An operator turns this part by hand to cut the supply of a wall-mounted motor starter. Heights are from the door's face; angles run anticlockwise from 3 o'clock.

- It sits in a fixed plate with a floor at 6.7 mm and a round collar. The collar is 60.5 mm outside and 56.2 mm inside at the floor, and its top is at 17.7 mm.
- The floor is 2 mm thick. Two opposite curved slots go right through it, 4.4 mm wide, at 17 mm radius. They allow a quarter turn clockwise to on, from 90 and 270 degrees at off, and the part must stop in them.
- Turned back from on, the switch opens only at about 34 degrees from off.
- It drives a 7 mm square that ends at 21 mm, with a pilot hole for a 2.9 mm tapping screw.
- Torque: 3 N m.
- At off, three padlocks with 6 mm shackles must lock it to the collar. The collar has windows at 90, 240 and 300 degrees, 9 to 15.7 mm high.
- The position must be readable from a distance.
- Hosed down; 2,000 a year.

The hand, the padlocks and the stops all act on this piece, so I mould it as a dish with a grip across it, in red flame-retardant PA6-GF30.

The dish runs inside the collar with 0.3 mm of clearance, and a 61 mm rim covers the collar's top. Three slots in the dish's wall, 10 mm wide at their base, sit at 90, 215 and 325 degrees. At 90, 240 and 300 degrees, one would also face another window with the knob held 60 degrees from off. On the way back from on the switch is still closed there, so a padlock put in would leave the supply live behind a locked knob. My slots are at least 110 degrees apart, so none reaches another's window in the quarter turn, and a 6 mm shackle, slanted a little, still passes the grip. I ask the plate's designer to move the collar's windows from 240 and 300 to 215 and 325 degrees, so that all three meet the slots at off. Knob and plate must change together: with the old windows, a padlock would fit 85 degrees from off. A shackle goes in through both walls and comes out over the rim.

The grip is 53.6 mm long, so 3 N m takes about 56 N at each end. It is 13.5 mm wide and flares at one end, which shows the position.

Two 4 mm pegs under the floor run in the curved slots. At 17 mm radius 3 N m puts 88 N on each, or 7 MPa of shear.

The grip is hollow from behind, with 2 mm walls, to avoid sink marks. A square socket takes the drive, and the screw's head sits in a well in the grip.

CAD program (build123d, mm):

```python
"""Knob."""

from build123d import *

CUT, CENTRE, DRAFT = Mode.SUBTRACT, [(0, 0)], 1
SQUARE = 7
PLATE_TOP = 9
COLLAR_TOP = 17.7
KNOB = 61
RIM_TOP = 20
GRIP = 13.5
GRIP_TOP = 28
PADLOCKS = (90, 215, 325)  # the collar's windows must move here too; so far apart that none meets another's window in the quarter turn
PADLOCK_SLOT = (10, 6.7)
KNOB_SLOTS = 27.1
KNOB_FLOOR = 7
SQUARE_TOP = 21
KNOB_SEAT = 23.5
RIM_Z = COLLAR_TOP + 0.3
CLEAR = 3.2
PEG = 4
KNOB_STOPS = 17
WALL = 2


def extruded(sketch, z0, z1, mode=Mode.ADD, draft=DRAFT, plane=Plane.XY):
    """Extrudes a sketch from z0 to z1, narrowing by the draft."""
    way = (0, 0, abs(z1 - z0))
    prisms = [Solid.extrude_taper(f, way, draft) if draft else Solid.extrude(f, way) for f in sketch.faces()]
    add([plane.offset(z0) * (p if z1 > z0 else p.mirror(Plane.XY)) for p in prisms], mode=mode)


def pad(w, h, z0, z1, at=CENTRE, r=0, mode=Mode.ADD, draft=DRAFT, plane=Plane.XY):
    with BuildSketch(mode=Mode.PRIVATE) as sketch, Locations(*at):
        RectangleRounded(w, h, r) if r else Rectangle(w, h)
    extruded(sketch, z0, z1, mode, draft, plane)


def boss(d, z0, z1, at=CENTRE, mode=Mode.ADD, draft=DRAFT, plane=Plane.XY):
    with BuildSketch(mode=Mode.PRIVATE) as sketch, Locations(*at):
        Circle(d / 2)
    extruded(sketch, z0, z1, mode, draft, plane)


def hole(d, z0, z1, at=CENTRE, plane=Plane.XY):
    boss(d, z0, z1, at, CUT, 0, plane)


def edges_at(z):
    return edges().filter_by_position(Axis.Z, z - 0.01, z + 0.01)


def top_edges():
    return faces().sort_by(Axis.Z)[-1].outer_wire().edges()


def padlock_slots(z0, radius, mode=CUT):
    with BuildSketch(mode=Mode.PRIVATE) as sketch:
        with Locations(*[Rot(0, 0, a) * Pos(radius, 0) for a in PADLOCKS]):
            Rectangle(8, PADLOCK_SLOT[0])
        Circle(radius + 1.4, mode=Mode.INTERSECT)
        Circle(radius - 2.5, mode=CUT)
    extruded(sketch, z0, PLATE_TOP + PADLOCK_SLOT[1], mode, 2)


dish, flare, g = KNOB - 5, 10.5, GRIP / 2
end = dish / 2 - 1.2
with BuildPart() as p:
    boss(KNOB, RIM_Z, RIM_TOP)
    boss(dish, RIM_Z, KNOB_FLOOR)
    boss(dish - 3, RIM_TOP, KNOB_FLOOR + WALL, mode=CUT)
    fillet(edges_at(RIM_TOP), 1.4)
    with BuildSketch(mode=Mode.PRIVATE) as sketch:  # grip, flared at the pointer end
        Polygon((end, -g), (end, g), (-11, g), (1.6 - end, flare), (-end, 4), (-end, -4), (1.6 - end, -flare), (-11, -g), align=None)
        fillet(vertices().group_by(Axis.X)[-2], 60)
        fillet(vertices().group_by(Axis.X)[-1], 2)
    extruded(sketch, KNOB_FLOOR + WALL, GRIP_TOP)
    with BuildSketch(mode=Mode.PRIVATE) as sketch:
        Polygon((-end, RIM_TOP), (-20, GRIP_TOP), (-end, GRIP_TOP), align=None)
    extruded(sketch, -flare, flare, CUT, 0, Plane.XZ)
    fillet(top_edges(), 0.8)
    pad(19.6, GRIP - 2 * WALL, KNOB_FLOOR, GRIP_TOP - WALL, [(15, 0)], mode=CUT)
    with BuildSketch(mode=Mode.PRIVATE) as sketch:
        Polygon((-5.2, WALL - g), (-5.2, g - WALL), (-11, g - WALL), (-18.6, g), (-18.6, -g), (-11, WALL - g), align=None)
    extruded(sketch, KNOB_FLOOR, GRIP_TOP - WALL, CUT)
    with BuildSketch(mode=Mode.PRIVATE) as sketch:  # pointer window
        Polygon((-20.5, -6.5), (-20.5, 6.5), (-25, 7.8), (-25, -7.8), align=None)
    extruded(sketch, GRIP_TOP, KNOB_FLOOR + WALL, CUT)
    boss(PEG, KNOB_FLOOR, KNOB_FLOOR - 2.3, [(0, KNOB_STOPS), (0, -KNOB_STOPS)])
    pad(SQUARE + 0.1, SQUARE + 0.1, KNOB_FLOOR, SQUARE_TOP, r=1, mode=CUT, draft=0.5)
    boss(6.2, GRIP_TOP, KNOB_SEAT, mode=CUT)
    hole(CLEAR, SQUARE_TOP, KNOB_SEAT)
    padlock_slots(KNOB_FLOOR, KNOB_SLOTS)

result = p.part
```
